Holds an encoder's circuit board over its turning code disc, and keeps dust and stray light off the disc. Datum: the motor bracket's deck is z = 0, the shaft is the axis, and angles are about it.

- Deck: 46 mm across. A register 28 mm across and 1.5 high centres the part. M3 threads at radius 19.3, at 0° and 180°.
- Disc: 26 mm across, upper face at z = 5.0.
- Board: 44 mm across, 1.2 thick, underside at z = 7.4. The optical gap depends on this height.
- Board holes, all at radius 18.6: 2.5 mm at 90°, 210° and 330° for 2.2 x 6.5 tapping screws; 1.6 mm at 45° and 270° to locate it.
- An earth tag and its screws occupy 110° to 165° outside radius 16, up to z = 4.9.
- About 90 °C; 100,000 a year.

The board's height sets the optical gap, so the material must not swell or creep when warm. PPS-GF40 takes up almost no water and stays stiff at 90 °C. It is injection moulded and parted at its foot.

A closed round wall, 1.6 mm thick, shuts in the disc. Its bore has 0.2 mm of play on the 28 mm register and clears the disc by about 1 mm. The foot is 45 mm across and 2 mm thick, and is cut away from 107° to 168° for the earth tag. The wall itself runs on there, with an outer radius of 15.7 mm.

Three posts, 4.8 mm across, take the tapping screws in holes 6 mm deep; the screws enter 5.3 mm. Two 1.4 mm pegs locate the board. They are not opposite each other, so it fits one way only. Ribs 1.2 mm wide tie posts and pegs to the wall.

The part in build123d (millimetres):

```python
"""Board carrier. Its wall keeps dust and stray light off the disc; z = 0 lies on the bracket's deck."""

from math import cos, radians, sin
from build123d import *

DRAFT = 0.5
M3_CLEAR = 3.4
TEETH = 12
EARTH_TOOTH = 4
EARTH_ANGLE, EARTH_SCREW_ANGLE = 360 * EARTH_TOOTH / TEETH, 155
REAR_BEARING, REAR_BEARING_Z = (10, 26, 8, 15.1), 46.5  # 6000
DECK_Z = 56.5
REGISTER_D = 28
DECK_SCREW_R, CARRIER_SCREW_ANGLES = 19.3, (0, 180)
HUB_Z = REAR_BEARING_Z + REAR_BEARING[2]
HUB_FLANGE_Z = 4.5
HUB_FLANGE_T = 1.5
DISC_T = 1
DISC_Z = HUB_Z + HUB_FLANGE_Z + HUB_FLANGE_T
SENSOR, OPTICAL_GAP = (5, 5, 0.9), 1.5
BOARD_Z = DISC_Z + DISC_T + OPTICAL_GAP + SENSOR[2]
BOARD_T = 1.2
CARRIER_D, CARRIER_T, CARRIER_WALL, CARRIER_RIB_W, CARRIER_PLAY = 45, 2, 1.6, 1.2, 0.2
POST_R, POST_ANGLES, PEG_ANGLES = 18.6, (90, 210, 330), (45, 270)
POST_D = 4.8
POST_HOLE = 1.8
PEG_D = 1.4


def polar(r, angle):
    return r * cos(radians(angle)), r * sin(radians(angle))


def level(z, sketch):
    return Plane.XY.offset(z) * sketch


def profile(*points, rounds=(), radius=1):
    """A half section of (r, z) points to revolve about Z; the points numbered in rounds are filleted."""
    with BuildSketch() as half:
        Polygon(*points, align=None)
        if rounds:
            fillet([half.vertices().sort_by_distance((*points[k], 0))[0] for k in rounds], radius)
    return Plane.XZ * half.sketch


def spots(places, diameter):
    with BuildSketch() as area:
        with Locations(*places):
            Circle(diameter / 2)
    return area.sketch


def polygon(*points):
    with BuildSketch() as area:
        Polygon(*points, align=None)
    return area.sketch


def drafted(sketch, z0, z1, angle=DRAFT):
    """The sketch extruded from z0 to z1, its walls leaning inward on the way (outward at a negative angle)."""
    way, solids = (0, 0, 1 if z1 > z0 else -1), []
    for face in sketch.faces():
        with BuildPart() as prism:
            extrude(level(z0, face), abs(z1 - z0), dir=way)
            draft([wall for wall in prism.faces() if abs(wall.normal_at().Z) < 0.5], Plane((0, 0, z0), z_dir=way), angle)
        solids += prism.solids()
    return Part() + solids


def deck_screws():
    return [polar(DECK_SCREW_R, angle) for angle in (*CARRIER_SCREW_ANGLES, EARTH_SCREW_ANGLE)]


POSTS, PEGS = [polar(POST_R, a) for a in POST_ANGLES], [polar(POST_R, a) for a in PEG_ANGLES]

high, bore = BOARD_Z - DECK_Z, (REGISTER_D + CARRIER_PLAY) / 2
with BuildPart() as carrier:
    with BuildSketch():
        Circle(CARRIER_D / 2)
        add(polygon((0, 0), polar(CARRIER_D, EARTH_ANGLE - 13), polar(CARRIER_D, EARTH_SCREW_ANGLE + 13)), mode=Mode.SUBTRACT)  # room for the earth tag
    extrude(amount=CARRIER_T)
    extrude(spots([(0, 0)], 2 * (bore + CARRIER_WALL)), high, taper=1)
    extrude(spots(POSTS, POST_D), high, taper=1)
    extrude(spots(PEGS, 2 * PEG_D), high, taper=1)
    with BuildSketch():
        with Locations(*[Rot(Z=a) * Pos((bore + POST_R) / 2, 0) for a in POST_ANGLES + PEG_ANGLES]):
            Rectangle(POST_R - bore, CARRIER_RIB_W)
    extrude(amount=high - 1, taper=DRAFT)
    with Locations(*[(*at, high) for at in PEGS]):
        Cylinder(PEG_D / 2, BOARD_T + 0.6, align=(Align.CENTER, Align.CENTER, Align.MIN))
    chamfer(carrier.edges().group_by(Axis.Z)[-1], 0.3)
    revolve(profile((0, 0), (bore + 0.4, 0), (bore, 0.4), (bore, CARRIER_T), (bore - 0.1, high), (0, high)), mode=Mode.SUBTRACT)
    extrude(spots(deck_screws()[:2], M3_CLEAR), CARRIER_T, mode=Mode.SUBTRACT)
    add(drafted(spots(POSTS, POST_HOLE), high, 1.4), mode=Mode.SUBTRACT)

result = carrier.part
```
